This is the body of a small pneumatic gripper. Heights z count from the finger faces; the robot face is at z = 39 mm, and x is the jaw travel.

- Two hard steel jaws slide 3 mm along x. Each is 17.5 mm wide over three ribs a side, at z = 7.3, 10.6 and 13.9, with 1 mm tips and 15° flanks. The core is 12 mm wide and the top is at z = 15.6. A jaw brings up to 60 N m about y and 40 N m about z.
- An oval piston, 33.8 x 24.8 x 5 mm, runs along z. Its top stops at z = 34.3, and it travels 8 mm down from there at up to 8 bar. A round pocket in the middle of its underside is 14 mm wide and 2.9 mm deep.
- Its 8.905 mm rod needs a bore, with a seal 1.5 mm thick. The wedge below has two lugs, 4.125 mm wide and 21 mm over their ends in y, that press along x with 790 N.
- Robot screws at x = ±21, y = ±13.5: M5 from above or M4 from below.

Stay within 85 x 40 mm. We need 3,000 a year.

Jaws and piston both run in this part, so it needs strength and a hard skin. I mill it from 7075-T6 bar and hard-anodise it. The slideway runs straight through, so it can be broached, and it is cut to leave 0.008 mm of play on each flank after anodising.

The piston's lower stop is 34.3 - 5 - 8 = 21.3 mm, which sets the cylinder floor. The bore is 34 x 25 mm. The floor is 4 mm thick, too thin for a 2 mm seal groove with useful lands, so a 13.2 mm boss extends the rod bore to z = 24. It stands 2.7 mm above the floor, and at the lower stop the piston's pocket takes it with 0.2 mm to spare.

A slot 4.2 mm wide across the slideway takes the lugs. Anodised, it leaves them 0.05 mm of play, against 0.07 mm at the rod, so the lugs take the side load.

The M5 threads have 4.3 mm cores, which M4 screws pass from counterbores below. Those counterbores come within 0.8 mm of the rib grooves.

The part in build123d (millimetres):

```python
"""Housing."""

import math
from collections import namedtuple
from build123d import *

Drilling = namedtuple("Drilling", "d depth thread tapped mouth point", defaults=(0, 0, 0, 140))
SIDES = (1, -1)
EDGE = 0.25
FINE_EDGE = 0.15
LEAD_IN, SLIDE_LEAD_IN = 0.5, 0.3
ANODISE = 0.025  # half of it grows outward; the housing is drawn bare, and its plays hold as anodised


def corners(x, y):
    return [(x, y), (-x, y), (-x, -y), (x, -y)]


LENGTH, WIDTH, BLOCK_LENGTH = 76, 36, 52
FACE_Z, SHOULDER_Z, SEAT_Z, BASE_Z = 1, 24, 33.9, 39
END_WIDTH, BEVEL_ANGLE, LONG_CHAMFER, END_EDGE = 30, 25, 3, 0.3
BEVEL_X = LENGTH / 2 - (WIDTH - END_WIDTH) / 2 / math.tan(math.radians(BEVEL_ANGLE))
RECESS_LENGTH, LOBE_R, LOBE_BLEND = 33, 14.2, 6
RIB_SPAN, CORE_WIDTH, RIB_TIP, FLANK_ANGLE = 17.5, 12, 1, 15
FIRST_RIB_Z, RIB_PITCH, RIB_COUNT = 7.3, 3.3, 3
RIB_Z = [FIRST_RIB_Z + k * RIB_PITCH for k in range(RIB_COUNT)]
CHANNEL_WIDTH, GROOVE_SPAN, GROOVE_R, CHANNEL_Z, CHANNEL_R = 12.4, 18, 0.3, 16, 0.5
FLANK_PLAY = 0.008  # on all twelve flanks, 0.06 from side to side; the jaws are graded and matched to the anodised housing
RELIEF_WIDTH, RELIEF_Z = 6.6, 17.3
BORE_LENGTH = 34
BORE_WIDTH = 25
FLOOR_Z = 21.3
OVAL_FLAT = BORE_LENGTH - BORE_WIDTH
BORE_LEAD_IN, BORE_LEAD_ANGLE = 0.5, 30
ROD_BORE = 9
ROD_GROOVE_D, ROD_GROOVE_WIDTH, ROD_GROOVE_Z = 11.5, 2, 20.6
BOSS_D, BOSS_Z = 13.2, 24  # carries the rod bore on above the cylinder floor
WELL_LENGTH, WELL_WIDTH, WELL_R = 28, 10.2, 3  # room for the wedge in the channel floor
GUIDE_WIDTH = 4.2
GUIDE_LENGTH = 25.6
MOUNT_X, MOUNT_Y, CROSS_Z = 21, 13.5, 21.5
MOUNTS = corners(MOUNT_X, MOUNT_Y)
SLEEVED_MOUNTS = MOUNTS[::2]
MOUNT_CORE_D = 4.3  # passes an M4 screw (ISO 273 fine), and is within the core of M5-6H (4.134 to 4.334)
MOUNT_HOLE = Drilling(MOUNT_CORE_D, 25, 5, 10, 0.2)
SLEEVE_SEAT = Drilling(8, 2.5, mouth=0.3, point=180)
MOUNT_COUNTERBORE = Drilling(7.4, 14, point=180)
CROSS_COUNTERBORE = Drilling(7.4, 12, mouth=0.2, point=180)
CROSS_HOLE = Drilling(MOUNT_CORE_D, 25, 5, 17)
END_HOLE, END_HOLE_Y = Drilling(2.5, 6.5, 3, 5, 0.15), 10.6  # for dust covers
PORT, PORT_X, PORT_Z = Drilling(4.2, 7, 5, 5, 0.2), 15.5, 29  # M5
RISER_X, RISER_Y, RISER_D = 14, 11.8, 2
GALLERY, GALLERY_X, GALLERY_Z = Drilling(2.5, 29.5, 3, 4.5, 0.2), 13.5, 21  # from B through the cylinder floor, depth
RISER_END_Z = GALLERY_Z - RISER_D / 2
RISERS = [(-RISER_X, -RISER_Y, PORT_Z), (RISER_X, -RISER_Y, RISER_END_Z)]  # of ports A and B
DIRECT_RISER, DIRECT_RISER_X, DIRECT_RISER_Y = Drilling(3, SEAT_Z - RISER_END_Z), 13.9, 12.2  # in the middle of the gasket's land
PURGE_PORT, PURGE_Z = Drilling(4.2, 7, 5, 5.6, 0.2), 7.5  # M5, into the wedge's guide slot
SLOT, SLOT_X, SLOT_Y = Drilling(4.2, 22.5), 2.5, -16
SLOT_MOUTH, SLOT_DEPTH, SLOT_END_Z = 3, 3.4, 10.1
SWITCH_X = 29
SWITCH_HOLE_D = 8.5
SWITCH_STOP_Z = 16.4  # an M8 x 1 switch seats on the ledges beside the relief, 0.7 from its cam
SCALLOP_D, SCALLOP_X = 13, 30.7
POCKET_WIDTH, POCKET_HEIGHT, POCKET_DEPTH, POCKET_R = 26.6, 11.8, 2, 3
BRACKET_X, BRACKET_Z = BLOCK_LENGTH / 2 - POCKET_DEPTH, 30.1
BRACKET_SCREW_Y = 6.5
BRACKET_THREAD = Drilling(2.5, 5.9, 3, 5.1)
LABEL_X = -18.8
LABEL_Z = 9.6
LABEL_LENGTH = 24.4
LABEL_HEIGHT = 9.6
LABEL_MARGIN, LABEL_RECESS = 0.2, 0.3
COVER_SCREWS = corners(10.5, 15)
COVER_THREAD = Drilling(2.5, 7.5, 3, 6.5, 0.1)
PLATE_LENGTH = 24
PLATE_WIDTH = 28
PLATE_R = 3
PLATE_SEAT_Z, PLATE_PLAY = 2, 0.2
PLATE_SCREWS = corners(8, 10.6)
PLATE_THREAD = Drilling(1.6, 5, 2, 4.2)
PORT_FACE = Plane.XZ.offset(WIDTH / 2)
ON_BASE = (Align.CENTER, Align.CENTER, Align.MIN)


def facing(normal, points):
    """Places on a face that looks along normal."""
    return [Plane(point, z_dir=normal).location for point in points]


def drilled(hole):
    """The room of a drilled hole, from its mouth at the origin down."""
    r, top = hole.d / 2, (hole.thread or hole.d) / 2
    points = [(0, 0), (top + hole.mouth, 0)]
    if hole.mouth:
        points.append((top, -hole.mouth))
    if hole.thread:
        points += [(top, -hole.tapped), (r, -hole.tapped)]
    points += [(r, -hole.depth), (0, -hole.depth - r * math.tan(math.radians(90 - hole.point / 2)))]
    return turned(points)


def turned(points):
    """A body of revolution about z, from (radius, z) points."""
    with BuildPart() as body:
        with BuildSketch(Plane.XZ):
            Polygon(*points, align=None)
        revolve(axis=Axis.Z)
    return body.part


def drill(hole, places):
    """Cuts the hole at each place of the part that is being built."""
    room = drilled(hole)
    with Locations(*places):
        add(room, mode=Mode.SUBTRACT)


def oval(width):
    """An outline parallel to the cylinder's."""
    with BuildSketch() as outline:
        SlotCenterToCenter(OVAL_FLAT, width)
    return outline.sketch


def housing_outline():
    half = [(BEVEL_X, -WIDTH / 2), (LENGTH / 2, -END_WIDTH / 2), (LENGTH / 2, END_WIDTH / 2), (BEVEL_X, WIDTH / 2)]
    with BuildSketch() as outline:
        Polygon(*half, *[(-x, -y) for x, y in half], align=None)
        columns = outline.vertices().group_by(Axis.X)
        chamfer(columns[0] + columns[-1], END_EDGE)
    return outline.sketch


def block_outline():
    with BuildSketch() as outline:
        Rectangle(BLOCK_LENGTH, WIDTH)
        chamfer(outline.vertices(), EDGE)
    return outline.sketch


def lobed_outline(width, play=0):
    """The cover's recess, with a lobe over each end of the cylinder."""
    with BuildSketch() as outline:
        Rectangle(RECESS_LENGTH - 2 * play, width)
        SlotCenterToCenter(OVAL_FLAT, 2 * (LOBE_R - play))
        fillet(outline.vertices().filter_by(lambda v: 1 < abs(v.Y) < BORE_WIDTH / 2), LOBE_BLEND + play)
    return outline.sketch


def rib_half(y, play=0):
    """Half a rib's thickness at y from the jaw's middle."""
    flank = math.radians(FLANK_ANGLE)
    return RIB_TIP / 2 + (RIB_SPAN / 2 - y) * math.tan(flank) + play / math.cos(flank)


def ribbed_side(core, span, play=0):
    root, tip = rib_half(core / 2, play), rib_half(span / 2, play)
    return [p for z in RIB_Z for p in ((core / 2, z - root), (span / 2, z - tip), (span / 2, z + tip), (core / 2, z + root))]


def both_sides(half):
    return half + [(-y, z) for y, z in reversed(half)]


CHANNEL_CORNERS = both_sides([
    (CHANNEL_WIDTH / 2, 0), *ribbed_side(CHANNEL_WIDTH, GROOVE_SPAN, FLANK_PLAY + ANODISE / 2),
    (CHANNEL_WIDTH / 2, CHANNEL_Z), (RELIEF_WIDTH / 2, CHANNEL_Z), (RELIEF_WIDTH / 2, RELIEF_Z)])


def channel_section():
    with BuildSketch() as section:
        Polygon(*CHANNEL_CORNERS, align=None)
        columns = section.vertices().group_by(Axis.X)
        fillet(columns[0] + columns[-1], GROOVE_R)
        rows = section.vertices().group_by(Axis.Y)
        fillet(rows[-1] + rows[-2].filter_by(lambda v: abs(v.X) > CORE_WIDTH / 2), CHANNEL_R)
    return section.sketch


outline, block, channel = housing_outline(), block_outline(), channel_section()
recess, bore = lobed_outline(WIDTH + 2), oval(BORE_WIDTH)
up, down, front, back = (0, 0, 1), (0, 0, -1), (0, -1, 0), (0, 1, 0)
with BuildPart() as housing:
    # guide block and cylinder block
    extrude(Plane.XY.offset(FACE_Z) * outline, SHOULDER_Z - FACE_Z)
    chamfer(housing.edges().group_by(Axis.Z)[-1], EDGE)
    extrude(Plane.XY.offset(SHOULDER_Z - EDGE) * block, BASE_Z - SHOULDER_Z + EDGE)
    chamfer(housing.edges().group_by(Axis.Z)[-1], EDGE)
    with BuildSketch(Plane.YZ):
        with Locations(*[(side * WIDTH / 2, FACE_Z) for side in SIDES]):
            RegularPolygon(LONG_CHAMFER, 4)
    extrude(amount=LENGTH, both=True, mode=Mode.SUBTRACT)

    # slideway with a lead-in at each mouth, well and guide slot of the wedge, seat of the top plate
    extrude(Plane.YZ * channel, LENGTH, both=True, mode=Mode.SUBTRACT)
    ends = housing.edges().group_by(Axis.X)
    chamfer((ends[0] + ends[-1]).filter_by(lambda e: abs(e.center().Y) < END_HOLE_Y and FACE_Z + EDGE < e.center().Z < FLOOR_Z), SLIDE_LEAD_IN)
    with BuildSketch():
        RectangleRounded(WELL_LENGTH, WELL_WIDTH, WELL_R)
        SlotOverall(GUIDE_LENGTH, GUIDE_WIDTH, rotation=90)
    extrude(amount=RELIEF_Z, mode=Mode.SUBTRACT)
    with BuildSketch():
        RectangleRounded(PLATE_LENGTH + 2 * PLATE_PLAY, PLATE_WIDTH + 2 * PLATE_PLAY, PLATE_R + PLATE_PLAY)
    extrude(amount=PLATE_SEAT_Z, mode=Mode.SUBTRACT)
    drill(PLATE_THREAD, facing(down, [(x, y, PLATE_SEAT_Z) for x, y in PLATE_SCREWS]))

    # cover recess, cylinder, rod bore with its boss and seal groove
    extrude(Plane.XY.offset(SEAT_Z) * recess, BASE_Z - SEAT_Z, mode=Mode.SUBTRACT)
    for turn in (0, 180):
        with BuildSketch(Rot(0, 0, turn) * PORT_FACE.offset(-FINE_EDGE).location):
            with Locations((0, BASE_Z)):
                Rectangle(RECESS_LENGTH, 2 * (BASE_Z - SEAT_Z))
        extrude(amount=EDGE, taper=-45, mode=Mode.SUBTRACT)
    extrude(Plane.XY.offset(FLOOR_Z) * bore, SEAT_Z - FLOOR_Z, mode=Mode.SUBTRACT)
    with Locations((0, 0, FLOOR_Z)):
        Cylinder(BOSS_D / 2, BOSS_Z - FLOOR_Z, align=ON_BASE)
    seat = housing.faces().filter_by(Plane.XY).filter_by_position(Axis.Z, SEAT_Z - EDGE, SEAT_Z + EDGE)[0]
    chamfer(seat.inner_wires()[0].edges(), BORE_LEAD_IN * math.tan(math.radians(BORE_LEAD_ANGLE)), BORE_LEAD_IN, reference=seat)
    drill(Drilling(ROD_BORE, BOSS_Z - RELIEF_Z, mouth=EDGE, point=180), [(0, 0, BOSS_Z)])
    drill(Drilling(ROD_BORE, LEAD_IN, mouth=SLIDE_LEAD_IN, point=180), facing(down, [(0, 0, RELIEF_Z)]))
    with Locations((0, 0, ROD_GROOVE_Z)):
        Cylinder(ROD_GROOVE_D / 2, ROD_GROOVE_WIDTH, mode=Mode.SUBTRACT)
    drill(COVER_THREAD, [(x, y, SEAT_Z) for x, y in COVER_SCREWS])

    # mounting holes
    drill(MOUNT_HOLE, [(x, y, BASE_Z) for x, y in MOUNTS])
    drill(SLEEVE_SEAT, [(x, y, BASE_Z) for x, y in SLEEVED_MOUNTS])
    drill(MOUNT_COUNTERBORE, facing(down, [(x, y, FACE_Z) for x, y in MOUNTS]))
    drill(CROSS_COUNTERBORE, facing(front, [(side * MOUNT_X, -WIDTH / 2, CROSS_Z) for side in SIDES]))
    for hole in (CROSS_HOLE, SLEEVE_SEAT):  # on the back
        drill(hole, facing(back, [(side * MOUNT_X, WIDTH / 2, CROSS_Z) for side in SIDES]))

    # air ways
    drill(PORT, facing(front, [(side * PORT_X, -WIDTH / 2, PORT_Z) for side in SIDES]))
    drill(GALLERY, facing(front, [(GALLERY_X, -WIDTH / 2, GALLERY_Z)]))
    for x, y, z in RISERS:
        drill(Drilling(RISER_D, SEAT_Z - z), facing(up, [(x, y, SEAT_Z)]))
    drill(DIRECT_RISER, facing(up, [(DIRECT_RISER_X, DIRECT_RISER_Y, SEAT_Z)]))
    drill(PURGE_PORT, facing(front, [(0, -WIDTH / 2, PURGE_Z)]))

    # switch slots and label recess
    drill(SLOT, [(side * SLOT_X, SLOT_Y, SEAT_Z) for side in SIDES])
    with BuildSketch(PORT_FACE):
        with Locations(*[(side * SLOT_X, SEAT_Z) for side in SIDES]):
            SlotOverall(2 * (SEAT_Z - SLOT_END_Z), SLOT_MOUTH, rotation=90)
    extrude(amount=-SLOT_DEPTH, mode=Mode.SUBTRACT)
    with BuildSketch(PORT_FACE.offset(-FINE_EDGE)):
        with Locations(*[(side * SLOT_X, SEAT_Z) for side in SIDES]):
            SlotOverall(2 * (SEAT_Z - SLOT_END_Z), SLOT_MOUTH, rotation=90)
    extrude(amount=EDGE, taper=-45, mode=Mode.SUBTRACT)
    with BuildSketch(PORT_FACE):
        with Locations((LABEL_X, LABEL_Z)):
            SlotOverall(LABEL_LENGTH + 2 * LABEL_MARGIN, LABEL_HEIGHT + 2 * LABEL_MARGIN)
    extrude(amount=-LABEL_RECESS, mode=Mode.SUBTRACT)

    # each end: bracket pocket, seat of the switch, threads
    for side in SIDES:
        with BuildSketch(Plane.YZ.offset(side * BRACKET_X)):
            with Locations((0, BRACKET_Z)):
                RectangleRounded(POCKET_WIDTH, POCKET_HEIGHT, POCKET_R)
        extrude(amount=side * POCKET_DEPTH, mode=Mode.SUBTRACT)
        with Locations((side * SCALLOP_X, 0, BRACKET_Z)):
            Cylinder(SCALLOP_D / 2, BASE_Z - BRACKET_Z, align=ON_BASE, mode=Mode.SUBTRACT)
        with Locations((side * SWITCH_X, 0, SWITCH_STOP_Z)):
            Cylinder(SWITCH_HOLE_D / 2, BRACKET_Z - SWITCH_STOP_Z, align=ON_BASE, mode=Mode.SUBTRACT)
        drill(BRACKET_THREAD, facing((side, 0, 0), [(side * BRACKET_X, s * BRACKET_SCREW_Y, BRACKET_Z) for s in SIDES]))
        drill(END_HOLE, facing((side, 0, 0), [(side * LENGTH / 2, s * END_HOLE_Y, CHANNEL_Z) for s in SIDES]))

result = housing.part
```
